Design the structural part of a left knee drive. It holds motor and gear in line and hangs from the thigh tube. Origin: knee axis at the part's inner face; x back, y up, z outward.

- Output bearing: 76 mm outside, 3 deep in the inner face. Its 90 mm housing ring fixes with twelve M3 on an 83 circle, the first at 15 degrees from x toward y. A 3 mm dowel on the same circle, at 150 degrees, clocks the ring, which holds the knee's stops.
- Joint encoder's reader: 7 x 7 x 4.4, its outer face at z 7.6, 37 from the axis at 120 degrees. Its lead goes outward through a 6 mm hole.
- Fixed gear ring: 70 diameter, seat at z 13.3, twelve M3 on a 62 circle.
- Motor: 68 diameter, body inward, flange at z 13, three M4 on a 36 circle. Its shaft lies 90.65 from the axis, 113 degrees from x toward y, and needs 1 mm each way for belt tension.
- Thigh tube's clamp: body 34 wide, 28 long, centred at y 137, tube axis at z 16; M4 screws at ±21.5 and ±7.5.
- Circuit board: holes 25 x 52 about (23, 74), at z 20.
- Leads: the motor's pass a 12 mm grommet at (-8.6, 93.2); the shank's is held by a clip with an M4 screw at (-71.3, 28.7).
- Cover outline: 128 x 218, from x -80 and y -56. Its three 2.9 mm screws come from inside at (-53, 9), (-52, 134) and (35, 120), and it rests at z 20 there. The motor's cover, on the inner face, takes three M3 at (-36, 146), (33, 136) and (-66, 117).
- 70 N m either way; motor heat leaves here.
- 100 a year.

Bearing and gear must share one axis, from opposite faces, so everything sits in one piece of 7075, milled on both sides. It also spreads the motor's heat.

The base is an 8 mm plate. Round the gear a boss of 76 mm rises to z 16, which leaves 3 mm of wall outside the 70 mm seat. The motor sits in a dome, open inward, with 3 mm walls and a 4 mm deck. Three slots in the deck let it move 1 mm each way to tension the belt.

The clamp's body would foul a closed plate, so an open notch, 34.2 wide, lets it sink in. That keeps the tube close to the plate, and four M4 threads beside the notch take its screws.

Posts of 7 mm carry the board at z 20, above the dome. Two pockets thin the plate to 3 mm where no seat or screw needs it. The outline stays 2.4 mm inside the cover's, for its wall and a gap.

CAD program (build123d, mm):

```python
"""Left knee frame. X and Y are the brief's. Z counts from the inner face of the output arm, the link that the gear turns, so the brief's z 0 lies at 23 here.

The program can also draw the hip's frame; what is marked hip there plays no part in this one.
"""

import math
from functools import cache
from build123d import *

HIP_X, KNEE_X, TUBE_Z = 179, 161, 21  # inner faces of the output arms; a link's tube lies TUBE_Z outside its arm
HIP_RANGE = (-30, 120)
KNEE_RANGE = (0, 120)
WALL = 2
GAP = 0.4
PITCH = {2.5: 0.45, 3: 0.5, 4: 0.7, 5: 0.8, 6: 1, 8: 1.25}
CLEAR = {2.5: 2.9, 2.9: 3.2, 3: 3.4, 4: 4.5, 5: 5.5, 6: 6.6, 8: 8.4}
LEAD_IN = 0.5
FRAME_Z, FRAME_TOP = 23, 31
ROLLER_OD = 76
ROLLER_Z = 18
ROLLER_W = 8
ROLLER_TOP = ROLLER_Z + ROLLER_W
RING_D = 90
RING_PCD = 83
RING_SCREWS = 12
RING_DOWEL = (RING_PCD / 2, 0)
RING_DOWEL_D = 3
HUB_BORE = 53
CAVITY_D = 70
CAVITY_TOP = 30.6
READER = (7, 7, 4.4)
READER_LEAD_R = 41
READER_HOLE = 6
SPLINE_D = 70
SPLINE_Z = 36.3
SPLINE_PCD = 62
SPLINE_SCREWS = 12
BOSS_D, BOSS_TOP = 76, 39
CENTRES = 90.65
MOTOR_D = 68
MOTOR_Z = 36
MOTOR_PCD = 36
MOTOR_PILOT = 16
DECK_TOP, TENSION = 40, 1  # the motor slides TENSION each way in its slots
POST_D = 7
POST_TOP = 43
DRIVE_HOLES = (25, 52)
HIP = dict(
    outline=[(0, 0, 52), (88, -14, -34), (102, 37, 17), (101, 126, 18), (95, 28, 115)], top=70, bevel=(14, 12),
    inner=[(60, 78, 51), (97, 42, 22), (100, 121, 19)], inner_edge=9,
    motor=52.6, reader=45, ring=-90 - sum(HIP_RANGE) / 2, board=(97, 72), lead=62, vents=[(-19, 46)],
    bosses=[(-12, 54), (52, 17), (75, 127)], wells=[(70, 35), (105, 122), (45, 115)],
    pockets=[[(-9, 67, 3), (9, 50, 3), (8, 88, 3)]],
    leads=[((101, 144), 90, 1), ((92, 20), -85, 1)])
KNEE = dict(
    outline=[(-2, -6, 50), (7, 125, 37), (-19, 101, 61), (-49, 28, 31)], top=67, bevel=(22, 14),
    inner=[(0, 0, -48), (15, 87, 30), (7, 125, 37), (-19, 101, 61), (-58, 42, 22)], inner_edge=3,
    motor=113, reader=120, ring=90 + sum(KNEE_RANGE) / 2, board=(23, 74), lead=20,
    bosses=[(-53, 9), (-52, 134), (35, 120)], wells=[(-36, 146), (33, 136), (-66, 117)],
    pockets=[[(11, 59, 3), (37, 59, 3), (37, 88, 3), (11, 88, 3)], [(-59, 21, 3), (-47, 21, 3), (-43, 37, 3), (-63, 46, 3)]],
    leads=[((-77, 15), 205, -1)])
GROMMET_D = 12
CLIP_INSET = 11
CLIP_ARM = 10
INNER_D = 27.9
SOCKET_L = 28
SOCKET_SCREW_SPAN = 15
KNEE_TUBE_Z = HIP_X + TUBE_Z - KNEE_X
KNEE_SOCKET = dict(bore=INNER_D, belly=34, screws=21.5, under=KNEE_TUBE_Z - FRAME_TOP, over=9, y=137)
BEAM_Y = 85
SLIDE_Z = -157
SLIDE = (44, 26)
SLIDE_SCREWS = (16, 32)


def polar(r, angle, at=(0, 0)):
    return at[0] + r * math.cos(math.radians(angle)), at[1] + r * math.sin(math.radians(angle))


def bolt_circle(pcd, count, first=0.0, at=(0, 0)):
    return [polar(pcd / 2, first + 360 * k / count, at) for k in range(count)]


def corners(size, at=(0, 0)):
    return [(at[0] + i * size[0] / 2, at[1] + j * size[1] / 2) for i, j in ((-1, -1), (1, -1), (1, 1), (-1, 1))]


def outline(circles, inset=0.0):
    """The face round a row of circles, inset evenly."""
    normals = [math.degrees(math.atan2(b[1] - a[1], b[0] - a[0]) - math.acos((a[2] - b[2]) / math.dist(a[:2], b[:2])))
               for a, b in zip(circles, circles[1:] + circles[:1])]
    edges = []
    for k, (x, y, r) in enumerate(circles):
        come, go, following = normals[k - 1], normals[k], circles[(k + 1) % len(circles)]
        sweep = (go - come) % 360 if r > 0 else -((come - go) % 360)
        edges.append(Edge.make_three_point_arc(*(polar(r - inset, come + sweep * f, (x, y)) for f in (0, 0.5, 1))))
        edges.append(Edge.make_line(polar(r - inset, go, (x, y)), polar(following[2] - inset, go, following)))
    return Face(Wire(edges))


def disc(d, at=(0, 0)):
    return Face(Wire.make_circle(d / 2)).moved(Pos(*at))


def rect(size, at=(0, 0), r=0.0):
    if r:
        return outline([(*p, r) for p in corners((size[0] - 2 * r, size[1] - 2 * r), at)])
    return Face(Wire.make_polygon(corners(size, at)))


def slot(a, b, width):
    return outline([(*a, width / 2), (*b, width / 2)])


def pad(faces, z0, z1, on=Plane.XY, mode=Mode.ADD):
    """Extrudes sketch faces between two levels of a plane."""
    faces = faces if isinstance(faces, list) else [faces]
    return extrude([f.moved(on.location * Pos(0, 0, z0)) for f in faces], amount=z1 - z0, dir=on.z_dir, mode=mode)


def pocket(faces, z0, z1, on=Plane.XY):
    pad(faces, z0, z1, on, Mode.SUBTRACT)


def holes(points, d, z0, z1, on=Plane.XY):
    pocket([disc(d, p) for p in points], z0, z1, on)


def tapped(points, m, face, depth, on=Plane.XY):
    """Blind threads from the level face, depth along the plane's normal, with the core hole two pitches deeper."""
    holes(points, m, face, face + depth, on)
    holes(points, m - PITCH[m], face, face + depth + math.copysign(2 * PITCH[m], depth), on)


def chamfered(profile):
    """A turned section of (diameter, z) points; a third number chamfers that corner."""
    points = []
    for k, p in enumerate(profile):
        if len(p) == 2:
            points.append(p)
            continue
        for q in (profile[k - 1], profile[(k + 1) % len(profile)]):
            f = p[2] / math.hypot((q[0] - p[0]) / 2, q[1] - p[1])
            points.append((p[0] + (q[0] - p[0]) * f, p[1] + (q[1] - p[1]) * f))
    return points


def turn(profile, mode=Mode.ADD, axis=Axis.Z, at=Location()):
    points = [(d / 2, 0, z) if axis == Axis.Z else (d / 2, z, 0) for d, z in chamfered(profile)]
    revolve(Face(Wire.make_polygon(points)).moved(at), axis.located(at), mode=mode)


def motor_at(pod):
    return polar(CENTRES, pod["motor"])


def ring_holes(pod):
    return bolt_circle(RING_PCD, RING_SCREWS, pod["ring"] + 15)


def motor_holes(pod, shift=0.0):
    return bolt_circle(MOTOR_PCD, 3, pod["motor"] + 60, polar(CENTRES + shift, pod["motor"]))


def socket_holes(socket):
    return corners((2 * socket["screws"], SOCKET_SCREW_SPAN), (0, socket["y"]))


def inside(at, way, _side):
    return polar(-CLIP_INSET, way, at)


def clip_screw(at, way, side):
    return polar(CLIP_ARM, way + 90 * side, inside(at, way, side))


def reader_lead(pod):
    return polar(READER_LEAD_R, pod["reader"])


def motor_lead(pod):
    return polar((MOTOR_D - GROMMET_D + 1) / 2, pod["lead"], motor_at(pod))


TAIL_HOLES = corners(SLIDE_SCREWS, (-SLIDE_Z, BEAM_Y))
SLIDE_DOWELS = (-SLIDE_SCREWS[1] / 2, SLIDE_SCREWS[1] / 2)
DOWEL_D = 5


@cache
def pod_frame(joint):
    """The plate of a pod, with the seats of the reducer, a dome for the motor and posts for the drive's board."""
    pod = HIP if joint == "hip" else KNEE
    near, far = (polar(CENTRES + k * TENSION, pod["motor"]) for k in (-1, 1))
    posts = corners(DRIVE_HOLES, pod["board"])
    with BuildPart() as frame:
        pad(outline(pod["outline"], WALL + GAP), FRAME_Z, FRAME_TOP)
        if joint == "hip":  # tail for the pelvis slide
            pad(rect((70, SLIDE[0]), (-SLIDE_Z + SLIDE[1] / 2 - 35, BEAM_Y), 3), FRAME_Z, FRAME_TOP)
            fillet(frame.edges().filter_by(Axis.Z).filter_by(lambda e: abs(abs(e.center().Y - BEAM_Y) - SLIDE[0] / 2) < 0.01 and e.center().X < 130), 3.2)
        pocket([outline(p) for p in pod["pockets"]], FRAME_Z + 3, FRAME_TOP)
        pad(disc(BOSS_D), FRAME_TOP, BOSS_TOP)
        pad(slot(polar(BOSS_D / 2, pod["reader"]), polar(CENTRES - MOTOR_D / 2, pod["reader"]), 13), FRAME_TOP, BOSS_TOP)  # web over the reader's pocket
        pad(slot(near, far, MOTOR_D + 8), FRAME_TOP, DECK_TOP)
        webs = [slot(p, near, POST_D) for p in posts if math.dist(p, near) < MOTOR_D / 2 + 16]
        if webs:
            pad(webs, FRAME_TOP, DECK_TOP)
        pad([disc(POST_D, p) for p in posts + pod["bosses"]], FRAME_TOP, POST_TOP)
        turn([(0, FRAME_Z), (ROLLER_OD + 0.6, FRAME_Z), (ROLLER_OD, FRAME_Z + 0.3), (ROLLER_OD, ROLLER_TOP), (CAVITY_D, ROLLER_TOP), (CAVITY_D, CAVITY_TOP), (HUB_BORE, CAVITY_TOP),
              (HUB_BORE, SPLINE_Z), (SPLINE_D + 0.02, SPLINE_Z), (SPLINE_D + 0.02, BOSS_TOP - LEAD_IN), (SPLINE_D + 0.02 + 2 * LEAD_IN, BOSS_TOP), (0, BOSS_TOP)], Mode.SUBTRACT)
        pocket(slot(near, far, MOTOR_D + 2), FRAME_Z, MOTOR_Z)
        pocket([slot(near, far, MOTOR_PILOT + 0.2)] + [slot(a, b, CLEAR[4]) for a, b in zip(motor_holes(pod, -TENSION), motor_holes(pod, TENSION))], MOTOR_Z, DECK_TOP)
        pocket(slot(polar(CAVITY_D / 2 - 3, pod["reader"]), polar(RING_D / 2 - 5, pod["reader"]), READER[1] + 2), FRAME_Z, CAVITY_TOP)  # closed by the bearing ring
        holes([reader_lead(pod)], READER_HOLE, CAVITY_TOP, BOSS_TOP)  # this hole and the motor's pass their leads' plugs
        holes([clip_screw(*lead) for lead in pod["leads"]], 4, FRAME_Z, FRAME_TOP)
        holes([motor_lead(pod)], GROMMET_D, MOTOR_Z, DECK_TOP)
        holes(ring_holes(pod), CLEAR[3], FRAME_Z, FRAME_TOP)
        holes([polar(RING_DOWEL[0], pod["ring"])], RING_DOWEL_D + 0.03, FRAME_Z, FRAME_TOP)
        holes(bolt_circle(SPLINE_PCD, SPLINE_SCREWS), 3, CAVITY_TOP, SPLINE_Z)
        tapped(posts, 3, POST_TOP, -7.5)
        holes(pod["wells"], 3, FRAME_Z, FRAME_TOP)
        holes(pod["bosses"], CLEAR[2.9], FRAME_Z, POST_TOP)
        holes(pod["bosses"], 6, FRAME_Z, FRAME_Z + 3)
        if joint == "hip":
            holes(pod["vents"], CLEAR[3], FRAME_Z, FRAME_TOP)
            holes(TAIL_HOLES, CLEAR[5], FRAME_Z, FRAME_TOP)
            holes([(-SLIDE_Z, BEAM_Y)], CLEAR[8], FRAME_Z, FRAME_TOP)
            holes([(-SLIDE_Z, BEAM_Y + y) for y in SLIDE_DOWELS], DOWEL_D + 0.03, FRAME_Z, FRAME_TOP)
        else:  # notch for the tube socket
            pocket(rect((KNEE_SOCKET["belly"] + 0.2, 60), (0, KNEE_SOCKET["y"] - SOCKET_L / 2 + 27), 3), FRAME_Z, FRAME_TOP)
            holes(socket_holes(KNEE_SOCKET), 4, FRAME_Z, FRAME_TOP)
    return frame.part


result = pod_frame('knee')
```
